- Job: stop a clamped drain hose from slipping off the end of a steel tube under a heated bath.
- Tube: 316 stainless, 9.525 mm outside, 0.9 mm wall, with a square-cut end. That end is the datum.
- Hose: EPDM, 9.5 mm bore, 15.5 mm outside. It is pushed on from the tube's end, and at assembly goes 20 mm further than its final place.
- Clamp: 9 mm wide, centred 10 mm behind the datum.
- Before the hose goes on, tube and part pass a 14 mm wide slot in the insulation.
- Fluid: water or water-glycol, −10 to 100 °C, at about 0.02 bar. The real load is a tug on the hose.
- 2,000 a year.

The hose needs a shoulder between the tube's end and the clamp, which begins 5.5 mm back. A ring 3 mm long leaves 2.5 mm between them.

It is turned from 316 bar, the tube's own steel, so that it can be welded to the tube all round the end face. The 9.6 mm bore slips over the 9.525 mm tube.

Outside it is 11.2 mm, a step of 0.84 mm above the tube. The hose stretches by 18% to pass, and the ring clears the 14 mm slot. The front tapers from 10.4 mm over 1.2 mm to lead the hose on; the back is square, so that the clamped hose catches on it. Drilling, turning and parting off finish it.

The model, in build123d:

```python
"""Hose bead. Welded on the tube's end, it keeps the clamped hose from pulling off."""

from build123d import *

HOSE_BEAD, HOSE_BEAD_BORE = [(5.2, 0), (5.6, 1.2), (5.6, 3)], 9.6


def outline(points, plane=Plane.XY):
    """A face through points; a third number is that corner's radius."""
    face = Face(Wire.make_polygon([Vector(*p[:2]) for p in points]))
    for x, y, r in (p for p in points if len(p) == 3):
        face = face.fillet_2d(r, face.vertices().sort_by_distance((x, y, 0))[:1])
    return plane * face


def turned(*points, mode=Mode.ADD):
    """Revolves a profile of (radius, z) about z."""
    revolve(outline(points, Plane.XZ), Axis.Z, mode=mode)


with BuildPart() as bead:
    turned((HOSE_BEAD_BORE / 2, 0), *HOSE_BEAD, (HOSE_BEAD_BORE / 2, HOSE_BEAD[-1][1]))

result = bead.part
```
